- Carries a levelling lever on the side of a robot's upper arm. The lever swings on two bearings; this part stands still in the arm.
- Datum: the floor of a round recess in the aluminium arm, 46 mm across and 3 mm deep, with four M5 threads on a 34 mm circle.
- Bearings: two 17 × 35 × 10 mm ball bearings, inner rings at 41 to 51 mm and 84 to 94 mm from the datum, with a loose spacer between them.
- A 22 mm washer under an M6 screw closes the stack at the outer end.
- The lever's hub starts at 38 mm, with a 30 mm opening.
- Loads in a 3 g stop: one rod pulls the lever with 0.96 kN at 28 mm, another with 0.7 kN at 119 mm, at worst in opposite directions.
- Indoor dust; 300 a year.

This is a cantilever, and its weakest section is the 17 mm journal where the first bearing starts. The moment there is 0.96 × 13 + 0.7 × 78 = 67 N m, and 67,000 / 482 mm³ gives 139 MPa. 42CrMo4 carries that with a wide margin.

The part is turned in one piece. Journal and pilot are cut in one chucking, so the bearings sit centred on the recess, and the journal is then ground to 17.01 mm for a light press. From the flange to the first bearing the shaft is 22 mm thick: that makes the shoulder for the inner ring and passes the 30 mm opening with 4 mm to spare all round.

The flange is 45.97 mm across to centre in the recess, and 9 mm thick. Its four 5.5 mm holes leave the screw heads just clear of the root. The journal ends at 93.7 mm, 0.3 mm inside the outer bearing's face, so the washer presses on the ring and not on the shaft.

CAD program (build123d, mm):

```python
"""Rocker shaft. z runs outward along its axis; the floor of the arm's recess, the brief's datum, lies at z = 103."""

import math
from typing import NamedTuple
from build123d import *

UP = (0, 0, 1)
DOWN = (0, 0, -1)
CUT = Mode.SUBTRACT
COARSE = {3: 0.5, 4: 0.7, 5: 0.8, 6: 1.0, 8: 1.25, 10: 1.5, 12: 1.75, 14: 2.0}
LEAD_IN = 0.5
DRILL_POINT = 140


class Holes(NamedTuple):
    """Like holes: their mouths, the way out of the metal, and their kind (drilled, blind, faced, reamed, tapped, tapped through)."""
    at: list
    out: tuple
    d: float
    depth: float
    kind: str = "drilled"
    fine: float = 0

    @property
    def pitch(self):
        return self.fine or COARSE[self.d]


def polar(r, angle):
    return r * math.cos(math.radians(angle)), r * math.sin(math.radians(angle))


def circle_of(d, count, first=0):
    return [polar(d / 2, first + 360 * k / count) for k in range(count)]


HEAD_SEAT = 106
ROCKER_FLANGE = 46
ROCKER_SHAFT_SCREWS = circle_of(34, 4, 45)
BALL_BORE = 17
BALL_WIDTH = 10
BALL_SEAT = 144
BALL_SPACER = 33


def outline(points, mode=Mode.ADD):
    """A polygon in the open sketch; a third number rounds that corner."""
    with BuildSketch() as shape:
        Polygon(*[p[:2] for p in points], align=None)
        for radius in sorted({p[2] for p in points if len(p) == 3}):
            fillet([v for v in shape.vertices() if any(p[2:] == (radius,) and math.dist(p[:2], (v.X, v.Y)) < 0.01 for p in points)], radius)
    add(shape.sketch, mode=mode)


def turned(profile, at=(0, 0, 0), way=UP, mode=Mode.ADD):
    """Revolves a profile of (radius, height) about the line through at."""
    with BuildPart() as body:
        with BuildSketch(Plane.XZ):
            outline(profile)
        revolve(axis=Axis.Z)
    add(Plane(at, z_dir=way) * body.part, mode=mode)


def drill(*groups):
    """Cuts groups of holes; blind ones end in the drill's point."""
    tools = []
    for holes in groups:
        r, depth = holes.d / 2, holes.depth
        core, past = {"tapped": lambda: (r - holes.pitch / 2, 2 * holes.pitch), "reamed": lambda: (r - 0.1, 1), "blind": lambda: (r, 0)}.get(holes.kind, lambda: (0, 0))()
        point = [(core, -depth), (core, -depth - past)] if past else []
        with BuildPart() as tool:
            turned([(0, 1), (r, 1), (r, -depth), *point, (0, -depth - past - core / math.tan(math.radians(DRILL_POINT / 2)))])
        tools += [Plane(at, z_dir=holes.out) * tool.part for at in holes.at]
    add(tools, mode=CUT)


SLIP = 0.03
BEARING_FIT = 0.01
STUB_ROOT, STUB_FLANGE, STUB_END = HEAD_SEAT - 3, HEAD_SEAT + 6, BALL_SEAT + 2 * BALL_WIDTH + BALL_SPACER - 0.3
STUB_PROFILE = [((BALL_BORE + BEARING_FIT) / 2 - LEAD_IN, STUB_END), ((BALL_BORE + BEARING_FIT) / 2, STUB_END - LEAD_IN), ((BALL_BORE + BEARING_FIT) / 2, BALL_SEAT), (11, BALL_SEAT),
                (11, STUB_FLANGE + 1), (12, STUB_FLANGE), ((ROCKER_FLANGE - SLIP) / 2 - LEAD_IN, STUB_FLANGE), ((ROCKER_FLANGE - SLIP) / 2, STUB_FLANGE - LEAD_IN),
                ((ROCKER_FLANGE - SLIP) / 2, STUB_ROOT + LEAD_IN), ((ROCKER_FLANGE - SLIP) / 2 - LEAD_IN, STUB_ROOT)]
STUB_HOLES = {"flange": Holes([(x, y, STUB_ROOT) for x, y in ROCKER_SHAFT_SCREWS], DOWN, 5.5, STUB_FLANGE - STUB_ROOT), "end": Holes([(0, 0, STUB_END)], UP, 6, 14, "tapped")}

with BuildPart() as shaft:
    turned([(0, STUB_END), *STUB_PROFILE, (0, STUB_ROOT)])
    drill(*STUB_HOLES.values())

result = shaft.part
```
